A stack of battery cells 173.7 mm wide stands between two thin steel trays that are drawn together by M8 rods 187 mm apart, and each tray needs two cross members on its outer side to carry the bending from rod to rod, 16,000 a year. When the cells have swollen at the end of their life they push with 30 kN, so each member takes 15 kN spread over the cells' width and 7.5 kN from the rod at either end. Measured from the tray's face and the rod's axis, there is room for 218.9 mm of length between the tray's bends, 24 mm of height before a cabinet beam and about 43 mm to each side, and the rods end 17.7 mm above the face, where their nuts must be tightened from outside.

Bending decides this part. With the load spread over 174 mm and the rods 187 mm apart, the middle sees 15,000 x (187/4 - 174/8) = 375 N·m. Rectangular tube of 40 x 20 x 2 mm, laid flat, has about 1,340 mm³, so the stress is 280 MPa. That calls for S355; S235 would yield.

Standard tube needs only sawing to 218 mm and drilling in a jig, which suits 16,000 a year.

A 9 mm hole in the wall next to the tray passes the rod, and a 22 mm hole in the outer wall lets nut, washer and socket in. The nut then clamps the inner wall directly on the tray and does not squeeze the tube flat, and the rod's end stays 2.3 mm below the outer face. The large holes cost little strength, because the bending fades to nothing at the rods. Local peaks round the small holes still need a test.

The model, in build123d:

```python
"""End plate rib. Tube from rod to rod, with the nuts sunk in it. A stack is clamped at 3 kN when new, and swells to 30 kN by the end of its life."""

from build123d import *

RIGHT, LEFT = -1, 1
SIDES = (RIGHT, LEFT)
CLEAR = {3: 3.4, 4: 4.5, 6: 6.6, 8: 9}
ROD_PITCH = (106, 187)
RIB_W, RIB_H, RIB_WALL, RIB_R, RIB_L, RIB_ACCESS = 40, 20, 2, 4, 218, 22  # rectangular tube


def at_y(y):
    """Sketch plane in x and z; it extrudes toward -y."""
    return Plane.XZ.offset(-y)


def at_z(z):
    return Plane.XY.offset(z)


def holes(plane, spots, d, reach=5):
    """Cuts round holes to both sides of the plane."""
    with BuildSketch(plane) as sketch:
        with Locations(*spots):
            Circle(d / 2)
    extrude(sketch.sketch, reach, both=True, mode=Mode.SUBTRACT)


rods = [(0, i * ROD_PITCH[1] / 2) for i in SIDES]
with BuildPart() as rib:
    with BuildSketch(at_y(0)):
        with Locations((0, RIB_H / 2)):
            RectangleRounded(RIB_W, RIB_H, RIB_R)
            RectangleRounded(RIB_W - 2 * RIB_WALL, RIB_H - 2 * RIB_WALL, RIB_R - RIB_WALL, mode=Mode.SUBTRACT)
    extrude(amount=RIB_L / 2, both=True)
    holes(Plane.XY, rods, CLEAR[8])
    holes(at_z(RIB_H), rods, RIB_ACCESS)

result = rib.part
```
